Ten blanking tools a year each need a lower plate that carries the die and four guide pillars, strapped to a press table over a 60 mm opening, indoors and lightly oiled. From the centre of its top face, the pillars stand at (-95, -95), (95, -95), (95, 95) and (-92, 95) mm, 25.03 mm thick with a foot collar of 32.03 x 8 that enters from below; the 140 mm square die has M16 threads at (±55, ±55) and holes for 10 x 30 dowels, 12 mm of each in the die, at (15, ±55); and tie bars for lifting take M10 bolts in the -x edge at y = -70 and the +y edge at x = 70. The plate takes 44 kN downwards round the die's 50 mm opening, lets 50.02 mm discs fall through, may weigh 12 kg and has 300 x 350 mm of table.

The cut presses almost straight down into the table. Shear round its opening is 44,000 / (π x 60 x 25) = 9 MPa, so 25 mm is thick enough; 40 mm would weigh about 18 kg.

The pressed pillars decide the material. Their 0.03 mm of interference gives 210,000 x 0.03 / (2 x 25) = 126 MPa of pressure, or about 218 MPa of combined stress at the bore. That is too near mild steel's yield, so I mill the plate from C45 and grind it flat. All four seats are bored from below in one set-up, to stand parallel. The collar pockets are 8.1 deep, which keeps the collars off the table.

Low-head M16 screws and washers need recesses 12.5 deep and leave 12.5 mm of steel above. Normal heads would leave 5.5. The dowel seats stop on a 6 mm floor, with a 6 mm hole to drive the pins out.

At 250 mm square, the plate leaves 55 mm beside the die, between the pillars, for strap clamps. Discs drop through a 54 hole.

The model, in build123d:

```python
"""Base. The origin is the centre of the underside; the top face is at z = 25."""

from build123d import *

DOWEL_D = 10
DOWEL_L = 30
DOWEL_IN = 12
DOWEL_X = 15
DOWEL_SEAT = DOWEL_L - DOWEL_IN + 1
DRIFT_D = 6
SCREW_HEAD_H = 9
SCREW_HOLE_D = 17.5
WASHER_D = 30
WASHER_T = 3
HEAD_ROOM = 1
HEAD_SUNK = 0.5
PLATE, PLATE_T, PILLAR_AT = 250, 25, 95
PILLAR_OFFSET = 3  # of one pillar, so that the upper half goes on one way only
POST_D = 25
COLLAR_D = 32
COLLAR_H = 8
COLLAR_SUNK = 0.1
DROP_D = 54  # the discs fall through the base and the press table
TIE_M = 10
TIE_DEEP = 22
TIE_AT = 70
DIE_BOLT_AT = 55
DIE_BOLT_Z = SCREW_HEAD_H + HEAD_SUNK  # height above the underside at which the screw heads bear on their washers


def four(x, y):
    return [(-x, -y), (x, -y), (x, y), (-x, y)]


PILLARS = [*four(PILLAR_AT, PILLAR_AT)[:3], (PILLAR_OFFSET - PILLAR_AT, PILLAR_AT)]
DIE_BOLTS = four(DIE_BOLT_AT, DIE_BOLT_AT)
DIE_DOWELS = [(DOWEL_X, -DIE_BOLT_AT), (DOWEL_X, DIE_BOLT_AT)]
TIES = [Plane((-PLATE / 2, -TIE_AT, PLATE_T / 2), z_dir=(-1, 0, 0)), Plane((TIE_AT, PLATE / 2, PLATE_T / 2), z_dir=(0, 1, 0))]
UP = (Align.CENTER, Align.CENTER, Align.MIN)


def from_top(z, points):
    return [Pos(x, y, z) for x, y in points]


def from_below(points):
    return [Pos(x, y) * Rot(180, 0, 0) for x, y in points]


with BuildPart() as base:
    Box(PLATE, PLATE, PLATE_T, align=UP)
    Hole(DROP_D / 2)
    with Locations(from_below(PILLARS)):
        CounterBoreHole(POST_D / 2, COLLAR_D / 2, COLLAR_H + COLLAR_SUNK)
    with Locations(from_below(DIE_BOLTS)):
        CounterBoreHole(SCREW_HOLE_D / 2, (WASHER_D + HEAD_ROOM) / 2, DIE_BOLT_Z + WASHER_T)
    with Locations(from_top(PLATE_T, DIE_DOWELS)):
        CounterBoreHole(DRIFT_D / 2, DOWEL_D / 2, DOWEL_SEAT)
    with Locations(TIES):
        Hole(TIE_M / 2, TIE_DEEP)

result = base.part
```
